- Keeps a hot glass pane from touching the steel clips that carry it in a vacuum oven's door. There is one at each corner.
- The pane is toughened glass, 350 x 321 x 12 mm, 3.4 kg, with 10 mm corner radii. Datum: the point where its edges would meet.
- Each clip has two hooks, one over each edge, covering the stretch from 15 to 30 mm from the datum. Inside, a hook is 16 mm wide, stands 2 mm off the glass edge, has 3.75 mm bends and laps 8.5 mm over both faces.
- A spring presses each clip toward the chamber with 30 N, through a plate that joins its hooks on the door's side. The spring's axis stands 3 mm outside both edges of the glass. The two lower corners also carry the pane's weight, 17 N each.
- The chamber's seal touches the pane's rear face. Its outer edge turns the corner at 45.5 mm radius, centred 55 mm and 53 mm in from the side and the top or bottom edge. Stay clear of it.
- Up to 150 °C, with daily heating and cooling.
- Yearly need: 4,800.

Glass that touches steel can chip, so every face inside the clip needs a soft layer that lasts at 150 °C. Silicone does. The pad is pressed in one piece, round a side core shaped like the pane's corner.

It is an L-shaped channel, 2 mm thick on both faces and round the edges, and so fills the hooks' 16 mm over the 12 mm glass. Being one piece round the corner, it cannot creep out along either edge. Its outer edges have the 3.75 mm radius of the steel bends, so it seats fully.

The arms end 30 mm from the corner, level with the hooks. There the pad is still 5.5 mm clear of the seal. A strip along the whole top edge would not be: the seal comes within 7.5 mm of that edge, and the pad laps 8.5 mm.

Pressure is moderate. The spring stands outside the glass, so it tips the clip: the plate bears on the pad near the corner, and the hooks pull back on the rear face. Along the diagonal the spring is about 14 mm to one side of the plate's load and the hooks' pull about 13 mm to the other. The hooks thus take 30 x 14 / 13 = 32 N, and the plate 62 N. Even on only 100 mm² that is 0.6 MPa. Silicone of 60 Shore A, with a modulus of about 3.5 MPa, gives way by less than 0.4 mm of its 2 mm, so the thin layer is not squeezed out.

The part in build123d (millimetres):

```python
"""Corner pad. A channel round the pane's corner, which would come to a point at the origin."""

from build123d import *

PANE_T = 12
PANE_R = 10
PAD_T = 2
PAD_LAP = 8.5
PAD_L = 30
RETAINER_BEND = 3.75

with BuildPart() as pad:
    with BuildSketch(Plane.XY.offset(-PAD_T)) as outline:
        Polygon((PAD_T, PAD_T), (-PAD_L, PAD_T), (-PAD_L, -PAD_LAP), (-PAD_LAP, -PAD_LAP), (-PAD_LAP, -PAD_L), (PAD_T, -PAD_L), align=None)
        fillet(outline.vertices().sort_by_distance((PAD_T, PAD_T, 0))[0], PANE_R + PAD_T)
        fillet(outline.vertices().sort_by_distance((-PAD_LAP, -PAD_LAP, 0))[0], PANE_R)
    extrude(amount=PANE_T + 2 * PAD_T)
    fillet(pad.edges().filter_by(Plane.XY).filter_by(lambda edge: max(edge.center().X, edge.center().Y) > -PAD_T), RETAINER_BEND)
    with BuildSketch():
        with Locations((-PAD_L, -PAD_L)):
            RectangleRounded(2 * PAD_L, 2 * PAD_L, PANE_R)
    extrude(amount=PANE_T, mode=Mode.SUBTRACT)

result = pad.part
```
